Background: a cable chain on a robot's lift hangs from a bracket bent from steel strip, 4.76 thick and 48 high. The strip alone is springy in plan, so the corner opens and shuts when the chain tugs. Design a stiffener for it.

- Datum: the inside corner of the bend, which has a 4.76 radius. One face runs 113.2 from it along the tower wall; the other runs 51.2 out, and its last 5 curve away into the next bend.
- Along both the upper and the lower edge of the strip, a band 7 high is free. Between these bands lie screw heads and two grommets, one in each face.
- Chain and cables weigh about 2 kg and move at up to 0.1 m/s.
- Both edges are to be stiffened: 200 pieces a year.

What bends is the 4.76 mm thickness of the strip, so material is wanted away from its face. An L-shaped rib on edge along both faces supplies it and ties them across the corner.

It is cut flat from 3.04 mm S235 on the laser, with no bend, and welds to the bracket. The thickness stays well inside the free 7 mm band. The legs are 10 mm wide. With two such ribs the strip's second moment rises from about 430 to 3550 mm⁴, some eight times.

The legs run the full 113.2 and 51.2 mm, so the stiffness doesn't stop short of either end. The corner that sits in the bend is rounded to 4.76 mm, to seat against its radius. The open inner corner has R16, because the bending moment turns there and a sharp corner would concentrate the stress. The flat shape has no hand, so one piece serves both edges.

CAD program (CadQuery, mm):

```python
"""Bracket rib. One along each edge of the chain's bracket.

The bend's inside corner, the datum, lies at x = 72.76, y = 144.76; the long leg runs from it along +x, the short one along +y.
"""

import cadquery as cq
from cadquery.selectors import NearestToPointSelector

SHEET = 3.04
PLATE_S = 4.76
TOWER_Y = 140
CHAIN_Y1 = 196
BRACKET_X0 = 186
BRACKET_X1 = 68
BRACKET_RIB = 10


x, y = BRACKET_X1 + PLATE_S, TOWER_Y + PLATE_S
rib = (
    cq.Workplane("XY")
    .polyline([
        (BRACKET_X0, y),
        (BRACKET_X0, y + BRACKET_RIB),
        (x + BRACKET_RIB, y + BRACKET_RIB),
        (x + BRACKET_RIB, CHAIN_Y1),
        (x, CHAIN_Y1),
        (x, y),
    ])
    .close()
    .extrude(SHEET)
)
for u, v, radius in [
    (BRACKET_X0, y + BRACKET_RIB, 2),
    (x + BRACKET_RIB, y + BRACKET_RIB, 16),
    (x + BRACKET_RIB, CHAIN_Y1, 2),
    (x, y, PLATE_S),
]:
    rib = rib.edges("|Z").edges(NearestToPointSelector((u, v, SHEET / 2))).fillet(radius)

result = rib
```
